A toy drone's power key sits in the middle of its roof and passes a finger's push to a switch on the circuit board below. The roof is 0.85 mm thick with a 5.64 mm round hole; measured down from its underside, the switch's 1.6 mm plunger tops out at 1.75 mm, needs 1.6 N and travels 0.25 mm, and the switch's 4.2 x 2.8 mm case begins at 2.25 mm. The key goes in from inside, must not come out through the hole, and must never hold the switch down when tolerances add up; 200,000 are needed a year for indoor use.

The key has to be trapped yet loose, so it is a 5.4 mm cap with a 7.2 mm flange under the roof. The flange overlaps the hole by 0.78 mm all round, and the cap runs with 0.12 mm a side.

Resting on the plunger, the flange hangs 0.35 mm below the roof. That gap takes up the tolerances, so the roof cannot press the switch. The top then stands 0.2 mm proud, and ends 0.05 mm below the surface at full travel, where a fingertip still follows it.

A central stem, 1.6 mm across like the plunger, ends 1.4 mm below the flange's upper face. Round it the cap is hollow, which keeps roof, wall and flange at an even 0.9 mm. It is moulded in ABS, parted at the flange. The outer edge has a 0.3 mm radius for the finger.

CAD program (FreeCAD, mm):

```python
"""Button. z = 0 is the face of its flange that the roof keeps in."""

import FreeCAD as App
import Part
from FreeCAD import Vector

SEAM_Z = 24.5
SIDE_H = 7.8  # upright side of the drone's body, from its seam to the slope under the roof
FACET = 4.4
WALL = 0.9
CANOPY_WALL = 0.85
ROOF_Z = SEAM_Z + SIDE_H + FACET
BUTTON_D = 5.4
BUTTON_FLANGE_D = 7.2
BUTTON_LIFT = 0.35  # free over the switch, so that no stack of tolerances holds it down
BUTTON_Z = ROOF_Z - CANOPY_WALL - BUTTON_LIFT
BOARD_Z = 31.4
BOARD_T = 0.8
SWITCH_H = 1.9

r, top, stem = BUTTON_D / 2, CANOPY_WALL + BUTTON_LIFT + 0.2, BOARD_Z + BOARD_T + SWITCH_H - BUTTON_Z
points = [(0, stem), (0.8, stem), (0.8, top - WALL), (r - WALL, top - WALL), (r - WALL, -WALL),
          (BUTTON_FLANGE_D / 2, -WALL), (BUTTON_FLANGE_D / 2, 0), (r, 0), (r, top), (0, top), (0, stem)]
profile = Part.Face(Part.makePolygon([Vector(x, 0, z) for x, z in points]))
button = profile.revolve(Vector(0, 0, 0), Vector(0, 0, 1), 360)
button = button.makeFillet(0.3, [e for e in button.Edges if e.BoundBox.ZMin > top - 0.01])

result = button
Part.show(result)
```
